A micro servo of 22.6 mm width needs a coloured marking on its flat front, stuck on by hand after the case is screwed together. Measured from the underside, the lower edge of the case is rounded by 0.2 mm, a seam crosses the front at 4.2 mm, and the mounting ears begin at 16 mm. The servo is then pushed into a frame whose hooks reach over both sides of the front, leaving 21.4 mm between their tips and standing 0.15 mm off the surface. The marking must not catch on them. It is handled by children, indoors. 100,000 are used a year.

The hooks set the width: 21 mm leaves 0.2 mm to each tip when the label is centred. At 0.1 mm thick it would still pass under a hook if stuck on slightly crooked.

Self-adhesive PET film, die cut from the roll, suits a flat piece in this number and withstands fingers better than paper. The label is 10.8 mm high. Stuck on 0.5 mm above the underside, it clears the rounded edge and ends well below the ears. The two lower corners have a 1.5 mm radius, so they are harder to lift with a nail.

It covers the seam, so it must be slit or peeled before that seam is opened.

CAD program (FreeCAD, mm):

```python
"""Label, lying on its adhesive side: y points up the case, z away from its front.

Origin in the middle of the lower edge, 0.5 mm above the case's underside.
"""

import math

import FreeCAD as App
import Part
from FreeCAD import Vector

LABEL_W = 21
LABEL_H = 10.8
LABEL_T = 0.1
LABEL_R = 1.5

x = LABEL_W / 2
r = LABEL_R
d = r * (1 - math.sqrt(0.5))  # from the corner's sides to the middle of its arc

outline = Part.Wire([
    Part.LineSegment(Vector(-x + r, 0, 0), Vector(x - r, 0, 0)).toShape(),
    Part.Arc(Vector(x - r, 0, 0), Vector(x - d, d, 0), Vector(x, r, 0)).toShape(),
    Part.LineSegment(Vector(x, r, 0), Vector(x, LABEL_H, 0)).toShape(),
    Part.LineSegment(Vector(x, LABEL_H, 0), Vector(-x, LABEL_H, 0)).toShape(),
    Part.LineSegment(Vector(-x, LABEL_H, 0), Vector(-x, r, 0)).toShape(),
    Part.Arc(Vector(-x, r, 0), Vector(-x + d, d, 0), Vector(-x + r, 0, 0)).toShape(),
])
label = Part.Face(outline).extrude(Vector(0, 0, LABEL_T))

result = label
Part.show(result)
```
